- Closes the lower front of a furnace cabinet, behind a motor-driven loader.
- Datum: middle of the opening's lower edge, in the front plane of two uprights behind the panel. The opening is 761 high.
- Posts left and right have inner faces 500 apart. Each has an M5 nut slot 40 ahead of the datum plane; the posts' rear faces are 25 ahead of it.
- The loader's bed lies on the panel's front. Its M6 screws pass into the uprights at x ±21, heights 54, 159, 264 and 369.
- Cable grommets: for 16 mm holes at x 124, height 606 and x 109, height 714; for a 10 mm hole at x 127, height 147.
- Wiped with alcohol; visible from the front.
- 40 needed yearly.

The panel has to close the 25 mm gap behind each post as well as the opening. One sheet of brushed 304, 1 mm thick, does both: a web 499 wide and 759 high, with each side folded forward by 52 mm. The flange lies along the post, its screws 40 mm ahead of the web's back, and 12 mm of sheet remain beyond them. Three 5.5 mm holes a side take the M5 screws. At 500 mm across its flanges, exactly the distance between the posts, a panel that is bent slightly wide would jam or get scratched on its way in. The web is therefore 1 mm narrower, and the screws draw each flange 0.5 mm out to its post.

The loader's bed clamps the web flat against the uprights, so the sheet only has to be even in thickness there, not stiff. Its eight holes are 8 mm for M6, so the panel does not dictate where the bed sits.

Laser cutting makes the outline and all 17 holes in one go, and two bends finish the piece. Stainless needs no paint that alcohol or the loader's bed could damage.

CAD program (OpenSCAD, mm):

```openscad
// Lower panel. z = 0 is its lower edge, 1 above the datum; x = 0 and y = 0 are the datum's.

$fn = 96;

SIDES = [-1, 1];
CLEAR_5 = 5.5;
PROFILE = 60;
SLOT = 15;
HALF = PROFILE / 2;
SPAN = 500;
BASE_Z = 94;
INNER_X = SPAN / 2;
DECK_Z = BASE_Z + PROFILE;
MID_Z = 945;
POST_Y = 130;
WALL_Y = 185;  // front faces of the uprights, the datum plane
SPINE_X = 21;
PANEL_T = 1;
PANEL_W = SPAN - 1;  // play to pass between the posts
PANEL_FLANGE = 52;
PANEL_SCREW_Y = POST_Y + SLOT;
LOWER_PANEL_Z = [DECK_Z + 1, MID_Z - HALF - 1];
LOWER_PANEL_SCREWS = [237, 531, 825];
GROMMET_HOLE = 16;
SMALL_GROMMET_HOLE = 10;
LOOP_HOLE = [124, 760];
MOTOR_HOLE = [109, 868];
SWITCH_HOLE = [127, 301];
LOADER_BED_SCREWS = [208, 313, 418, 523];
eps = 0.01;

// A block from y = low to y = high, with its two back corners rounded.
module round_backed(half_width, low, high, radius) {
    hull() {
        for (s = SIDES)
            translate([s * (half_width - radius), high - radius])
                circle(radius);
        translate([-half_width, low])
            square([2 * half_width, high - radius - low]);
    }
}

// A front panel's web, behind which y = 0, with both edges folded forward along the posts.
// The sheet is folded square at an inside radius of one thickness.
module panel_channel(height) {
    linear_extrude(height)
        difference() {
            round_backed(PANEL_W / 2, -PANEL_FLANGE, 0, 2 * PANEL_T);
            round_backed(PANEL_W / 2 - PANEL_T, -PANEL_FLANGE - eps, -PANEL_T, PANEL_T);
        }
}

// A cutter through the web at [x, z].
module web_hole(d, place) {
    translate([place[0], eps, place[1]])
        rotate([90, 0, 0])
            cylinder(d = d, h = PANEL_T + 2 * eps);
}

module lower_panel() {
    foot = LOWER_PANEL_Z[0];
    difference() {
        panel_channel(LOWER_PANEL_Z[1] - foot);
        for (z = LOWER_PANEL_SCREWS)
            translate([-INNER_X - eps, PANEL_SCREW_Y - WALL_Y, z - foot])
                rotate([0, 90, 0])
                    cylinder(d = CLEAR_5, h = SPAN + 2 * eps);
        for (s = SIDES, z = LOADER_BED_SCREWS)
            web_hole(8, [s * SPINE_X, z - foot]);
        for (p = [LOOP_HOLE, MOTOR_HOLE])
            web_hole(GROMMET_HOLE, [p[0], p[1] - foot]);
        web_hole(SMALL_GROMMET_HOLE, [SWITCH_HOLE[0], SWITCH_HOLE[1] - foot]);
    }
}

lower_panel();
```
